When garden shears snap shut, two of these meet face to face, one on each handle, and take the blow in place of the user's wrists. Each presses with up to 560 N. Measure from the handle's axis and from the front of the plastic collar that carries the part. The meeting plane is 30.3 mm off the axis at the front and 35.3 mm off it 27 mm further back.

The collar's seat runs from 22.5 mm off the axis at the front to 25 mm at 30 mm back, between cheeks 14.2 mm apart. Its pocket is 25 × 8.5 mm, centred 15.5 mm back. A snap tongue in the pocket, whose back is 15.8 mm off the axis, must be kept from lifting. The part goes in by hand press and lives outdoors; 200,000 a year.

A blow outdoors asks for rubber that stands weather, so this is EPDM, pressed and cured in a two-plate mould.

The pad's face is cut to the meeting plane, so the pair land flat. About 22 × 10 mm of it is left inside the rounded edges, and 560 N over that is some 2.5 MPa. The pad is 13.4 mm thick, which leaves 0.4 mm to each cheek: room to bulge a little before the cheeks hold its foot.

The stem is 24.4 × 7.9 mm, 0.3 mm clear of the pocket all round. Two barbs grow to 0.4 mm a side over the pocket's nominal size and hold by friction; their tapered fronts let them be pressed in. There is no other fastening, so a hard pull can take the bumper out. The stem ends 16 mm off the axis, 0.2 mm behind the tongue, and so keeps it down.

The part in FreeCAD (millimetres):

```python
"""Bumper."""

from math import radians, tan

import FreeCAD as App
import Part
from FreeCAD import Vector

OPENING = 24
SHUT = -19
SPLAY = 8
HANDLE_X = -74.5
HANDLE_Y = -16.5
SEAT_FRONT = (0, -22.5)
SEAT_REAR = (-30, -25)
POCKET_X = -15.5
POCKET_L = 25
POCKET_T = 8.5
CATCH_BACK = -15.8
PAD_L, PAD_T, PAD_R, PAD_HEEL_R = 27, 13.4, 1.5, 4
PAD_FRONT, PAD_REAR = ((x, HANDLE_Y + (HANDLE_X + x) * tan(radians(SPLAY + (OPENING + SHUT) / 2))) for x in (0, -PAD_L))  # the faces meet flat
STEM_Y, STEM_PLAY, BARB_YS, BARB_L, BARB_NIP = CATCH_BACK - 0.2, 0.3, (-16.5, -19.5), 2.5, 0.4  # the stem keeps the tongue down


def section(grow, y):
    """The pocket's outline at height y, grown by grow on every side."""
    a = POCKET_L / 2 + grow - PAD_R
    b = POCKET_T / 2 + grow - PAD_R
    centers = [(a, b), (-a, b), (-a, -b), (a, -b)]
    arcs = [
        Part.makeCircle(PAD_R, Vector(*c, 0), Vector(0, 0, 1), 90 * i, 90 * (i + 1))
        for i, c in enumerate(centers)
    ]
    edges = []
    for arc, following in zip(arcs, arcs[1:] + arcs[:1]):
        start = arc.valueAt(arc.LastParameter)
        end = following.valueAt(following.FirstParameter)
        edges += [arc, Part.makeLine(start, end)]
    wire = Part.Wire(edges)
    wire.Placement = App.Placement(Vector(POCKET_X, y, 0), App.Rotation(Vector(1, 0, 0), 90))
    return wire


def nearest_edge(shape, point):
    """The edge whose middle lies nearest to point."""
    return min(shape.Edges, key=lambda e: e.CenterOfMass.distanceToPoint(point))


outline = Part.makePolygon(
    [Vector(x, y, -PAD_T / 2) for x, y in (SEAT_FRONT, SEAT_REAR, PAD_REAR, PAD_FRONT, SEAT_FRONT)]
)
pad = Part.Face(outline).extrude(Vector(0, 0, PAD_T))
pad = pad.makeFillet(PAD_HEEL_R, [nearest_edge(pad, Vector(*PAD_REAR, 0))])
pad = pad.makeFillet(PAD_HEEL_R / 2, [nearest_edge(pad, Vector(*PAD_FRONT, 0))])

# round both rims, but not along the seat
seat_y = (SEAT_FRONT[1] + SEAT_REAR[1]) / 2
rims = [
    e for e in pad.Edges
    if abs(abs(e.CenterOfMass.z) - PAD_T / 2) < 1e-4 and e.CenterOfMass.y < seat_y - 0.25
]
pad = pad.makeFillet(PAD_R, rims)

stem = Part.Face(section(-STEM_PLAY, STEM_Y)).extrude(Vector(0, SEAT_REAR[1] - STEM_Y, 0))

result = pad.fuse(stem)
for y in BARB_YS:
    barb = Part.makeLoft([section(-STEM_PLAY, y), section(BARB_NIP, y - BARB_L)], True)
    result = result.fuse(barb)
result = result.removeSplitter()

Part.show(result)
```
